Fitters reach a robot's cable clamps through two hand holes in the turret, each 66 x 92 mm, and both need a removable closure against dust and splashes. Round the centre of each hole are four M6 threads at ±43 and ±54 mm, on a flat seat. A sponge gasket, 2 mm thick when pressed, lies between. The robot's arm sweeps past about 11 mm above the seat, so screws and all must stay below that. 1,600 pieces a year.

With 11 mm of height in all, the closure has to be a flat sheet. The stack is 2 mm of gasket, 2 mm of S235 and a 3.3 mm button head: 7.3 mm, which leaves nearly 4 for the arm. A normal M6 socket head, 6 high, would leave only 1.

The plate is 102 x 124 mm, which is 8 mm beyond the hole centres on each side, with 8 mm corners concentric with the screws. It overlaps the hand hole by 18 and 16 mm, enough for the gasket to run unbroken.

It is symmetrical both ways, so it cannot go on wrong and one part serves both holes. The laser cuts outline and 6.6 mm holes together. Tumbling takes off the burrs, and powder coat keeps off rust.

The model, in CadQuery:

```python
"""Turret plate."""

import cadquery as cq


def grid(us, vs):
    return [(u, v) for u in us for v in vs]


CLEARANCE_D = {3: 3.4, 4: 4.5, 5: 5.5, 6: 6.6, 8: 9, 10: 11, 12: 13.5, 16: 17.5, 20: 24}  # ISO 273

COVER_T = 2
COVER_MARGIN = 8
TOWER_BOLTS = grid((-121, -35), (450, 558))
TOWER_SEAT = (-78, 504)


def cover_over(places, at):
    """A rectangular cover with a margin round its screws."""
    holes = [(u - at[0], v - at[1]) for u, v in places]
    width, height = (2 * (max(p[k] for p in holes) + COVER_MARGIN) for k in (0, 1))
    return (
        cq.Workplane("XY")
        .rect(width, height)
        .extrude(COVER_T)
        .edges("|Z")
        .fillet(COVER_MARGIN)
        .cut(cq.Workplane("XY").pushPoints(holes).circle(CLEARANCE_D[6] / 2).extrude(COVER_T))
    )


result = cover_over(TOWER_BOLTS, TOWER_SEAT)  # both hand holes take the same plate
```
